A display stand holds a log on wires. This member crosses the top of the stand and carries one of them.

- It spans between a front and a rear rail whose facing sides are 610 mm apart. Both rails are 20 mm high, with their tops level with this one.
- Each rail has a lipped slot facing this member: mouth 6.2 mm, 11 mm wide inside, lips 1.8 mm thick. A 3 mm hexagon key can reach into the slot from the rail's far side.
- A 2 mm steel rope comes up from below, 25 mm rearward of mid-span, and ends in a crimped stop 5 mm in diameter and 6 mm long. The stop should not stand above the top.
- The rope pulls with up to 15 N, nearly straight down.
- Dry indoor use. One is needed this year.

A 15 N pull near the middle of 610 mm gives 15 x 610 / 4 = 2,290 N mm. On a 20 mm slotted profile, with a section modulus of about 740 mm³, that is 3 MPa and a sag of under 0.2 mm. Stock 6063-T6 profile therefore does the job with a saw, a drill and a tap.

The bar is cut to 610 mm. Its 4.2 mm core is the tapping size for M5, so each end is tapped 14 mm deep for a button-head screw. The screw's 9.5 mm head sits behind the neighbouring rail's lips, out of sight.

A 2.5 mm hole runs upright through the bar 25 mm from its middle and clears the rope by 0.5 mm. The stop passes the 6.2 mm slot mouth and rests on the slot's floor. The slot is 6.1 mm deep, so the 6 mm stop ends just below the top face.

CAD program (build123d, mm):

```python
"""Left top rail. Crosses the frame's top, and carries a rear wire. Drawn along Z about its middle, with +Z to the rear and +X up"""

from build123d import *

WIRES = [(0, -1, (-247, -260), 30, (24, 4, 17)), (0, 1, (-366, 80), 30, (-28, 72, 20)), (1, -1, (359, -260), 14, (-20, 7, 57)), (1, 1, (292, 264), 14, (30, -10, -2))]  # hanger, side, top, loop's length, tail
PROFILE, SLOT_W, LIP, SLOT_ROOM, SLOT_DEPTH, CORE_D = 20, 6.2, 1.8, 11, 6.1, 4.2  # 20 x 20 slot 6 profile
CROSS_RAIL = 610
RAIL_THREAD = (5, 14)
FRAME_AT = (20, 55)
WIRE_HOLE = 2.5


def profile_corners():
    """The outline of the slotted profile, one side after the other."""
    half, floor = PROFILE / 2, PROFILE / 2 - SLOT_DEPTH
    under, wide = half - LIP, SLOT_ROOM / 2
    knee = under - 1.6
    side = [(half, half - 1), (half, SLOT_W / 2), (under, SLOT_W / 2), (under, wide), (knee, wide), (floor, wide - knee + floor)]
    side = [(x, -y) for x, y in side] + side[::-1]
    side = side + [(half - 0.3, half - 0.3)]
    return [(x * c - y * s, x * s + y * c) for c, s in ((1, 0), (0, 1), (-1, 0), (0, -1)) for x, y in side]


def profile():
    with BuildSketch() as section:
        Polygon(*profile_corners(), align=None)
        Circle(CORE_D / 2, mode=Mode.SUBTRACT)
    return section.sketch


REAR_HOLES = [y - FRAME_AT[1] for _, side, (_, y), *_ in WIRES if side > 0]
length = CROSS_RAIL
wire_holes = REAR_HOLES[:1]

d, depth = RAIL_THREAD
with BuildPart() as strut:
    extrude(profile(), length / 2, both=True)
    with Locations((0, 0, (length - depth) / 2), (0, 0, (depth - length) / 2)):
        Cylinder(d / 2, depth, mode=Mode.SUBTRACT)
    for z in wire_holes:
        with Locations((0, 0, z)):
            Cylinder(WIRE_HOLE / 2, PROFILE, rotation=(0, 90, 0), mode=Mode.SUBTRACT)

result = strut.part
```
